The belly door of a toy quadcopter holds in a 14 g cell and carries an 8 g camera that tilts. From the aircraft's centre at the body's seam (x right, y toward the tail, z up), the bay is 27 × 56 mm inside walls 0.7 mm thick, which stand out of the belly, with its rim at z = −15.3. Two lugs, 3.7 mm long at y = ±24.2, hold 1.5 mm hinge pins on the line x = 16.4, z = −16.9; the pins reach in to y = ±18. On the other side, a slot 6 mm wide at y = −3 leads to a ledge at z = −12 with its edge at x = −18.8. The camera's 3.5 mm journal lies along x at y = 3.3, z = −25.6, and leaves 1.6 mm between its shoulder at x = 1.5 and a spring washer. In a hard landing, cell and camera pull with 14 N. The door opens 90 degrees by thumb and stops the camera's case at (y, z) = (10.6, −25.6) aimed down and (−3.7, −27.2) aimed up. Make 60,000 a year.

The door must be stiff under 14 N yet have a springy latch. ABS is stiffer than PP and does both in one injection moulding.

The latch is a finger along the free edge, 2.2 mm thick and 19 mm from root to barb. The barb hooks 1 mm over the ledge. To free its whole width, a push on the thumb tab moves its middle by 1.2 mm, which strains the root by 1.5 × 2.2 × 1.2 / 19² = 1.1%. The barb lies near the line of cell and camera, so their pull hardly twists the door.

The plate is 1 mm thick. A rib 2.8 mm deep crosses it at the camera's ear, and two shallower ones run to the hinge knuckles, whose heels stop the door at 90 degrees.

The ear is 1.6 mm thick, with a 3.65 mm hole for the journal. Two of its corners, fore and aft of the hole, meet the camera's case at the ends of the tilt.

CAD program (FreeCAD, mm):

```python
"""Battery door. Hinged at one long edge, with a spring finger beside the other, whose barb lies in line with the weight of cell and camera. Ribs carry the camera's ear."""

import math
import FreeCAD as App
import Part
from FreeCAD import Vector

SEAM = 77  # above the floor
WALL = 0.7
DRAFT = 1  # bosses, ribs and pockets
BAY_W = 27
BAY_L = 56
BAY_RIM = -15.3
BAY_CORNER = 1.5
DOOR_T, DOOR_GAP, DOOR_RIB_H = 1, 0.3, 1.4
HINGE_X, HINGE_Z, HINGE_Y, KNUCKLE_D, KNUCKLE_L, HEEL, PIN_D, PIN_L = 16.4, -16.9, 20, 4, 4, 2.3, 1.5, 8
LATCH_X, LATCH_ROOT, LATCH_Y, LATCH_W, LATCH_T, LATCH_H, LATCH_ROOT_H, LATCH_SHELF, LATCH_BARB = -17.5, -22, -3, 5, 2.2, 3.2, 4.4, -12, 1
EDGE_RIB_T, EDGE_RIB_END, GUSSET_X, THUMB_TAB, BARB_H = 1.2, 17, -6, 4.2, 2.6
CAMERA_AT, CAMERA_TILT, TILT_UP = (0, 15, 36.8), 30, 55  # place, with z from the floor; degrees that it looks down at rest, and that it tilts up from there
CASE_H = 30
CASE_DRAFT = 2
BLOCK_H = 28.6
PIVOT_Y = 18.5
PIVOT_R = 2.8
LUG_X = 1.5
JOURNAL_D = 3.5
JOURNAL_PLAY = 0.15
EAR_T, EAR_R, EAR_STOPS = 1.6, 3.1, (-3.5, 8.5)  # the ear's corners meet the case this far along the lens
CAMERA = App.Placement(Vector(*CAMERA_AT), App.Rotation(Vector(1, 0, 0), 90 + CAMERA_TILT))
PIVOT = CAMERA.multVec(Vector(0, PIVOT_Y, PIVOT_R))
DOOR_TOP = BAY_RIM - DOOR_GAP
SHELF_X = LATCH_X - LATCH_T / 2 - 0.2  # the edge that the barb hooks over


def tan(degrees):
    return math.tan(math.radians(degrees))


def prism(points, along):
    """A polygon, extruded."""
    return Part.Face(Part.makePolygon(points + points[:1])).extrude(along)


def rib(length, width, end, root, draft=0.5):
    """A drafted block along z, length by width at its free end."""
    grow = 2 * abs(root - end) * tan(draft)
    wires = []
    for z, g in ((end, 0), (root, grow)):
        x, y = (length + g) / 2, (width + g) / 2
        wires.append(Part.makePolygon([Vector(-x, -y, z), Vector(x, -y, z), Vector(x, y, z), Vector(-x, y, z), Vector(-x, -y, z)]))
    return Part.makeLoft(wires, True, True)


def brace(start, end, width, edge, root, draft=DRAFT):
    """A rib from one point to another."""
    (x0, y0), (x1, y1) = start, end
    block = rib(math.hypot(x1 - x0, y1 - y0), width, edge, root, draft)
    block.rotate(Vector(0, 0, 0), Vector(0, 0, 1), math.degrees(math.atan2(y1 - y0, x1 - x0)))
    return block.translated(Vector((x0 + x1) / 2, (y0 + y1) / 2, 0))


def ear_corner(along, tilt):
    """Where the camera's top, this far along the lens, lies at this tilt: y and z from the pivot."""
    top = CASE_H / 2 + along * tan(CASE_DRAFT) if along < 0 else BLOCK_H / 2 - (along - 1) * tan(CASE_DRAFT)
    corner = App.Rotation(Vector(1, 0, 0), 90 + CAMERA_TILT - tilt).multVec(Vector(0, top - PIVOT_Y, along - PIVOT_R))
    return corner.y, corner.z


under, edge, pivot_z = DOOR_TOP - DOOR_T, -BAY_W / 2 - WALL, PIVOT.z - SEAM
out, back, tip = LATCH_X - LATCH_T / 2, LATCH_X + LATCH_T / 2, LATCH_Y + LATCH_W / 2
deep, shallow, front = DOOR_TOP - LATCH_ROOT_H, DOOR_TOP - LATCH_H, 1.5 - BAY_L / 2


def finger_outline(z, inset):
    """Finger and edge rib at this height, drawn in by inset, with a round root to the slot between them."""
    inner = edge + EDGE_RIB_T
    slope = (front - LATCH_ROOT + 2) / (inner - out)
    rise = inset * math.hypot(1, slope)
    fillet = 0.9
    r = fillet + inset
    d = r * math.sqrt(0.5)
    x0, x1, y = back + fillet, edge - fillet, LATCH_ROOT + fillet  # centres of the fillets
    sides = Part.makePolygon([
        Vector(x0 - r, y, z),
        Vector(back - inset, tip - inset, z),
        Vector(out + inset, tip - inset, z),
        Vector(out + inset, LATCH_ROOT - 2 + inset * slope + rise, z),
        Vector(inner - inset, front - inset * slope + rise, z),
        Vector(inner - inset, EDGE_RIB_END + 1 - inset, z),
        Vector(edge + inset, EDGE_RIB_END + 1 - inset, z),
        Vector(x1 + r, y, z),
    ])
    return Part.Wire(sides.Edges + [
        Part.Arc(Vector(x1 + r, y, z), Vector(x1 + d, y - d, z), Vector(x1, y - r, z)).toShape(),
        Part.LineSegment(Vector(x1, y - r, z), Vector(x0, y - r, z)).toShape(),
        Part.Arc(Vector(x0, y - r, z), Vector(x0 - d, y - d, z), Vector(x0 - r, y, z)).toShape(),
    ])


# finger, with the rib along the edge that carries it
height = LATCH_ROOT_H + 0.1
finger = Part.makeLoft([finger_outline(DOOR_TOP, 0), finger_outline(DOOR_TOP - height, height * tan(0.6))], True, True)
side = [(front - 1, DOOR_TOP), (front - 1, shallow), (LATCH_ROOT - 1, deep), (LATCH_ROOT + 6, deep), (tip - 2, shallow),
        (PIVOT.y + 4, shallow), (EDGE_RIB_END, under), (EDGE_RIB_END, DOOR_TOP)]
finger = finger.common(prism([Vector(-BAY_W, y, z) for y, z in side], Vector(2 * BAY_W, 0, 0)))

# ear: its two corners end the camera's tilt
rear, fore = ear_corner(EAR_STOPS[0], 0), ear_corner(EAR_STOPS[1], TILT_UP)
side = [fore, (0, -EAR_R), rear, (rear[0] + 0.3, under - pivot_z), (fore[0] - 0.3, under - pivot_z)]
centre = Vector(LUG_X - 1, PIVOT.y, pivot_z)
ear = prism([centre + Vector(0, y, z) for y, z in side], Vector(EAR_T + 2, 0, 0))
ear = ear.fuse(Part.makeCylinder(EAR_R, EAR_T + 2, centre, Vector(1, 0, 0))).removeSplitter()
ear = ear.cut(Part.makeCylinder((JOURNAL_D + JOURNAL_PLAY) / 2, EAR_T + 2, centre, Vector(1, 0, 0)))
ear = ear.common(rib(EAR_T - 0.08, BAY_W, pivot_z - EAR_R - 0.5, under).translated(Vector(LUG_X + EAR_T / 2, PIVOT.y, 0)))

# door
width, length = BAY_W + 2 * WALL, BAY_L + 2 * WALL
door = Part.makeBox(width, length, DOOR_T, Vector(-width / 2, -length / 2, under))
door = door.makeFillet(BAY_CORNER + WALL, [e for e in door.Edges if e.BoundBox.ZLength > DOOR_T / 2])
door = door.fuse([Part.makeBox(4, KNUCKLE_L, DOOR_T, Vector(HINGE_X - 4, y - KNUCKLE_L / 2, under)) for y in (HINGE_Y, -HINGE_Y)]).removeSplitter()
for way in (1, -1):  # room for the lugs
    y = way * (HINGE_Y + KNUCKLE_L / 2 + PIN_L / 2)
    door = door.cut(Part.makeBox(1.55 * KNUCKLE_D, PIN_L, DOOR_T, Vector(HINGE_X - 1.55 * KNUCKLE_D / 2, y - PIN_L / 2, under)))
for way in (1, -1):
    y = -way * HINGE_Y - KNUCKLE_L / 2
    knuckle = Part.makeCylinder(KNUCKLE_D / 2, KNUCKLE_L, Vector(HINGE_X, y + KNUCKLE_L, HINGE_Z), Vector(0, -1, 0))
    heel = Part.makeBox(HEEL, KNUCKLE_L, HINGE_X + edge - 0.04, Vector(HINGE_X, y, HINGE_Z))  # the heel stops it square to the belly
    gusset = prism([Vector(GUSSET_X, y, under), Vector(HINGE_X, y, HINGE_Z - KNUCKLE_D / 2 + 0.05), Vector(HINGE_X, y, under)], Vector(0, KNUCKLE_L, 0))
    door = door.fuse(knuckle.fuse([heel, gusset]).removeSplitter()).removeSplitter()
    door = door.fuse(brace((edge + 0.7, PIVOT.y - way * 6), (HINGE_X - 4, way * (HINGE_Y - 1)), DOOR_T, under - DOOR_RIB_H, under)).removeSplitter()
door = door.fuse(brace((edge + 0.7, PIVOT.y), (-edge - 0.5, PIVOT.y), DOOR_T, under - 2 * DOOR_RIB_H, under)).removeSplitter()
door = door.cut(Part.makeCylinder(PIN_D / 2 + 0.1, BAY_L, Vector(HINGE_X, BAY_L / 2, HINGE_Z), Vector(0, -1, 0)))
door = door.fuse([finger, ear]).removeSplitter()
door = door.fuse(rib(LATCH_T - 0.4, LATCH_W - 0.4, under - THUMB_TAB, under, DRAFT).translated(Vector(LATCH_X, LATCH_Y, 0))).removeSplitter()

# post and barb, which rests on the ledge
barb = SHELF_X - LATCH_BARB
side = [(back, DOOR_TOP), (back - 0.7, LATCH_SHELF + BARB_H), (out + 0.3, LATCH_SHELF + BARB_H), (barb, LATCH_SHELF + 0.4),
        (barb, LATCH_SHELF), (out, LATCH_SHELF), (out, DOOR_TOP)]
post = prism([Vector(x, LATCH_Y - LATCH_W / 2, z) for x, z in side], Vector(0, LATCH_W, 0))
door = door.fuse(post).removeSplitter()

result = door
Part.show(result)
```
